Front bearing plate of a spring-driven breaker mechanism, 300 a year. Coordinates are x/z in mm from the unit's left side and the floor.

- Pillars, M8: 990/1205, 800/1500, 875/1290, 1075/1600, 1153.3/1492.3
- Shaft bushes, Ø23: 1024/1565, 990/1463
- Motor: 1112/1266, spigot 32, four M5 on Ø44 at 45° to the axes
- Gear stud, Ø18 with upright flats 14 apart that reach 4.5 into the plate, M12 nut: 1073.5/1345.7
- Button guides, Ø12, pressed: 1018/1540, 1071/1540
- Latch pivots, Ø8: 967/1545.9, 1129/1548.7
- Slider posts, M6: 1155/1400, 1155/1460
- Spring pins, Ø5, pressed: 931/1576, 1073/1474
- M4 clearance: coils 919/1598, 946/1598, 1083/1445, 1110/1445; counter 937/1376, 957/1376
- M4 tapped, switches: 1105.3/1426, 1130.7/1426, 914.2/1535.6, 922.9/1559.5

The lower bush takes 1.1 kN, the stud 50 N m. The shafts must line up with bushes in a second plate behind. The bay is free from x 752 to 1188.

Nearly everything here is a hole in one plane, so a flat plate does it: 5 mm S355, laser-cut, then reamed or tapped where the fit matters, and zinc plated. Five millimetres gives five turns of M6 thread and enough length to press in the bushes.

The body is 314 × 427 mm. One pillar stands far out at x 800. Instead of widening the whole plate, I reach it with an arm 36 mm wide.

The pillar holes are 9.5 mm for M8. The plate floats until the two shafts have lined up its bushes with those behind, and is then tightened. So only the hole pattern has to be accurate, not the pillars.

The gear stud's flats are the hard spot. Alone, 50 N m would press them to about 350 MPa even if it spread evenly, and that is this steel's yield. The M12 nut's clamping must carry part of the torque, so it has to be tightened properly.

The model, in build123d:

```python
"""Breaker front plate. Its x and y are the brief's x and z; the rear face lies on z = 0, and +z points to the front."""

import math
from build123d import *

BAYS = range(3)
RING_W = 375
AXIS_X = (222, RING_W + 222, 1024)  # middle of each drive
SOCKET_Z = (1414, 1414, 1081)
ROTOR_RISE = 28
INTERLOCK_AT = (1112, 1266)
WINDOW_X = 947
WINDOWS = ((1532, 14), (1463, 13), (1376, 11))  # position, spring state, counter: height over the floor, size
BUTTONS = ((1018, 1540), (1071, 1540))
PRESS = 0.02  # holes for pressed pins are reamed so much under
PLATE_T, PLATE_Y = 5, (70, 132, 158)  # the breaker's front plate, middle plates, rear plates
PILLAR_HOLE = 9.5  # the plates float on their pillars, and are lined up by the shafts before they are tightened
PIN_D = 10
SIGNAL_R = 23
SPACER = (16, 9)
MAIN_AT, CAM_AT = (AXIS_X[2], 1565), (990, WINDOWS[1][0])
ROLLER_ARM = 80
ROLLER_OPEN = 270
BREAKER_TURN = 40
HOOK_PLAY = 0.8
TRIP_TURN = 11
TRIP_STOP_R = 60
CAM_SPENT = 165
CATCH_R = 50
CATCH_ANGLE = 160
LATCH_L = 70
WIND_R = 30
MODULE = 1.5
PINION_TEETH = 22
WHEEL_TEETH = 96
PLATE_PILLARS = [(CAM_AT[0], 1205), (800, 1500), (875, 1290), (1075, 1600)]  # the first two anchor the springs
INTERLOCK_POSTS, INTERLOCK_TAB = [(1155, 1400), (1155, 1460)], (1118, 1459)
COIL_Z = (1598, 1445)
COIL_SCREWS = (-36, -9)
LATCH_SPRING_Z = (1576, 1474)
LATCH_SPRING_L = (36, 56)
LATCH_ARM_W = (14, 10)
MOTOR_CIRCLE = 44
STUD_SPIGOT, STUD_FLATS = 18, 14
LIMIT_SCREWS, LIMIT_T, LIMIT_PRESS, STANDOFF_L = [(-35, -12.7), (-35, 12.7)], 17.5, 2, 40
LIMIT_PAD_T = 6
CUT_OFF_LEAD, CUT_OFF_PRESS = 11, 3.4  # the motor stops 10 degrees past dead centre, 5 before the latch


def polar(r, angle, about=(0, 0)):
    return about[0] + r * math.cos(math.radians(angle)), about[1] + r * math.sin(math.radians(angle))


def shifted(origin, offset):
    return origin[0] + offset[0], origin[1] + offset[1]


def heading(a, b):
    return math.degrees(math.atan2(b[1] - a[1], b[0] - a[0]))


ROTOR_Z = [z + ROTOR_RISE for z in SOCKET_Z]
CHARGED, ROLLER_CLOSED = 360 - CAM_SPENT, ROLLER_OPEN + BREAKER_TURN
LATCH_ANGLE = (CATCH_ANGLE + 90, ROLLER_CLOSED - 90)  # each latch lies along the force on it
LATCH_AT = (polar(-LATCH_L, LATCH_ANGLE[0], polar(CATCH_R, CATCH_ANGLE, CAM_AT)),
            polar(-LATCH_L, LATCH_ANGLE[1], polar(ROLLER_ARM, ROLLER_CLOSED, MAIN_AT)))
LATCH_ARM_X = [x - w / 2 for (x, _), w in zip(LATCH_AT, LATCH_ARM_W)]
COIL_AT = [(x - 5, z) for x, z in zip(LATCH_ARM_X, COIL_Z)]
LATCH_PIN_AT = [(x, z) for (x, _), z in zip(LATCH_AT, LATCH_SPRING_Z)]
ANCHOR_AT = [(x - length, z) for (x, z), length in zip(LATCH_PIN_AT, LATCH_SPRING_L)]
TRIP_STOP = polar((LATCH_ARM_W[1] + SPACER[0]) / 2, TRIP_TURN, polar(TRIP_STOP_R, 270 + TRIP_TURN, LATCH_AT[1]))
BREAKER_PILLARS = [*PLATE_PILLARS, TRIP_STOP]
PINION_CENTRES, WHEEL_CENTRES, GEAR_SPAN = MODULE * (PINION_TEETH + WHEEL_TEETH) / 2, MODULE * WHEEL_TEETH, math.dist(INTERLOCK_AT, CAM_AT)
PINION_ANGLE = heading(INTERLOCK_AT, CAM_AT) - math.degrees(math.acos((PINION_CENTRES**2 + GEAR_SPAN**2 - WHEEL_CENTRES**2) / (2 * PINION_CENTRES * GEAR_SPAN)))
IDLER_AT = polar(PINION_CENTRES, PINION_ANGLE, INTERLOCK_AT)
MOTOR_SCREWS = [polar(MOTOR_CIRCLE / 2, a, INTERLOCK_AT) for a in range(45, 360, 90)]
LIMITS = {  # the free plunger's tip, the way it points, and the depth of the switch's rear face
    "spring": (polar(WIND_R + 14 - CUT_OFF_PRESS, 270 - CHARGED - CUT_OFF_LEAD, CAM_AT), 90 - CHARGED - CUT_OFF_LEAD, PLATE_Y[2] + PLATE_T + LIMIT_T),
    "breaker": (polar(PIN_D / 2 - LIMIT_PRESS - HOOK_PLAY, ROLLER_CLOSED + 90, polar(ROLLER_ARM, ROLLER_CLOSED, MAIN_AT)), ROLLER_CLOSED - 90, PLATE_Y[2]),
    "interlock": (shifted(INTERLOCK_TAB, (0, LIMIT_PRESS)), 90, PLATE_Y[0] - STANDOFF_L),
    "latch": (polar(11.1, LATCH_ANGLE[0] - 90, polar(15, LATCH_ANGLE[0], LATCH_AT[0])), LATCH_ANGLE[0] + 90, PLATE_Y[0] + PLATE_T + LIMIT_PAD_T + LIMIT_T),
    **{f"rotor {bay + 1}": ((AXIS_X[bay], ROTOR_Z[bay] + SIGNAL_R - LIMIT_PRESS), 270, PLATE_Y[2] + PLATE_T + LIMIT_T) for bay in BAYS}}
LIMIT_HOLES = {name: [polar(math.hypot(*p), angle + heading((0, 0), p), tip) for p in LIMIT_SCREWS] for name, (tip, angle, _) in LIMITS.items()}
COUNTER_SCREWS = [(WINDOW_X + dx, WINDOWS[2][0]) for dx in (-10, 10)]
CUT = Mode.SUBTRACT


def rect(x0, x1, y0, y1, r=0, mode=Mode.ADD):
    with Locations(((x0 + x1) / 2, (y0 + y1) / 2)):
        if r:
            RectangleRounded(abs(x1 - x0), abs(y1 - y0), r, mode=mode)
        else:
            Rectangle(abs(x1 - x0), abs(y1 - y0), mode=mode)


def circles(points, d, mode=CUT):
    with Locations(*points):
        Circle(d / 2, mode=mode)


def slot(a, b, w, mode=Mode.ADD):
    with Locations(((a[0] + b[0]) / 2, (a[1] + b[1]) / 2)):
        SlotCenterToCenter(math.dist(a, b), w, rotation=heading(a, b), mode=mode)


def breaker_plate():
    rect(858, 1172, 1191, 1618, 10)
    slot(BREAKER_PILLARS[1], (CAM_AT[0], BREAKER_PILLARS[1][1]), 36)  # reaches out to the opening spring's anchor
    circles(BREAKER_PILLARS, PILLAR_HOLE)
    circles([MAIN_AT, CAM_AT], 23)


def two_flats(d, flats):
    with BuildSketch() as spigot:
        Circle(d / 2)
        Rectangle(2 * d, flats, mode=Mode.INTERSECT)
    return spigot.sketch


def stud_spigot(play=0):
    """Its flats, together with the nut's clamping, take the gear stud's torque into the plate."""
    return Rot(0, 0, 90) * two_flats(STUD_SPIGOT + play, STUD_FLATS + play)


with BuildPart() as plate:
    with BuildSketch():
        breaker_plate()
        circles([INTERLOCK_AT], 32.1)
        circles(MOTOR_SCREWS, 5.5)
        with Locations(IDLER_AT):
            add(stud_spigot(0.1), mode=CUT)
        circles(BUTTONS, 12)
        circles(LATCH_AT, 8)
        circles(INTERLOCK_POSTS, 6)
        circles(ANCHOR_AT, 5 - PRESS)
        circles(LIMIT_HOLES["interlock"] + LIMIT_HOLES["latch"], 4)
        circles([*[(x + dx, z) for x, z in COIL_AT for dx in COIL_SCREWS], *COUNTER_SCREWS], 4.5)
    extrude(amount=PLATE_T)

result = plate.part
```
